Dirt passes from a robot vacuum's floating brush head up into its dust bin, and the gap between the two must stay closed while the head moves.

Datum: robot centre, floor, front −y. The head's outlet is 58 × 13, x=−44 to 14, y=−29 to −16, in a flat seat 64 × 19 at z=44.5. The bin's floor is at z=52 with an opening of the same size and place. The head swings on a hinge at y=24, z=23: at the outlet's middle it rises 3.7 and falls 1.4 from normal. The bin lifts out upwards many times, and nothing may hold it. Around the gap a fixed opening leaves 76 × 31, centred on the outlet, from z=50 up to the bin's floor. The inside is under suction, with dust and grit passing. One a robot, 60,000 a year.

The gap is 7.5 high at rest but varies by some 5 mm, and the bin must lift away freely. A bellows fixed to both sides is out, and a foam block would push the light head down. I use a soft lip fixed only to the head.

It is pressed in EPDM. A flat foot, 64 × 19 and 1.2 thick, is glued to the seat. From the outlet's edge the lip flares 5 outward to z=52.5, so it touches the bin's floor with 0.5 of overlap. At its top it measures about 70 × 25, which leaves 2.8 to the 76 × 31 opening at rest.

When the head rises, the flare folds outward under the bin. That opening is too small for this: at full rise the head also carries the lip's root 2 rearward, and the lip, 8.4 long on the slant, can fold out to y=−5.2, while the opening ends at y=−7. There the lip runs against the rear edge by up to 1.8 and just touches at both ends, so it may buckle and leak. I therefore ask the designer of the bin cradle, whose floor has this opening, for 78 × 34, from x=−54 to 24 and y=−38 to −4. That leaves the folded lip 1.2 at the rear and 0.9 at each end. I release the seal only together with that opening. When the head drops fully, the lip stands about 1 mm clear; outside air then pushes it up against the bin once suction starts. That closing is to be tested. The lip is thin enough to strip out of a two-plate mould.

CAD program (CadQuery, mm):

```python
"""Throat seal. A flared lip that follows the floating head; the suction draws it onto the bin's floor."""

import cadquery as cq

THROAT_X, THROAT_Y, THROAT_Z = (-44, 14), (-29, -16), 44.5
BIN_Z = (52, 98.5)


def outline(out):
    """The throat's rounded rectangle, grown by that much all round."""
    width, depth = THROAT_X[1] - THROAT_X[0] + 2 * out, THROAT_Y[1] - THROAT_Y[0] + 2 * out
    return cq.Sketch().rect(width, depth).vertices().fillet(1 + out)


def level(z):
    """A workplane at that height, centred on the throat."""
    return cq.Workplane("XY", origin=(sum(THROAT_X) / 2, sum(THROAT_Y) / 2, z))


def flare(wall):
    """The lip's funnel, grown by the wall."""
    rise = cq.Location(cq.Vector(0, 0, top - foot))
    return level(foot).placeSketch(outline(wall), outline(5 + wall).moved(rise)).loft(ruled=True)


foot, top = THROAT_Z + 1.2, BIN_Z[0] + 0.5

result = (
    level(THROAT_Z)
    .placeSketch(outline(3))
    .extrude(foot - THROAT_Z)
    .union(flare(1.2))
    .cut(flare(0))
    .cut(level(THROAT_Z).placeSketch(outline(0)).extrude(foot - THROAT_Z))
)
```
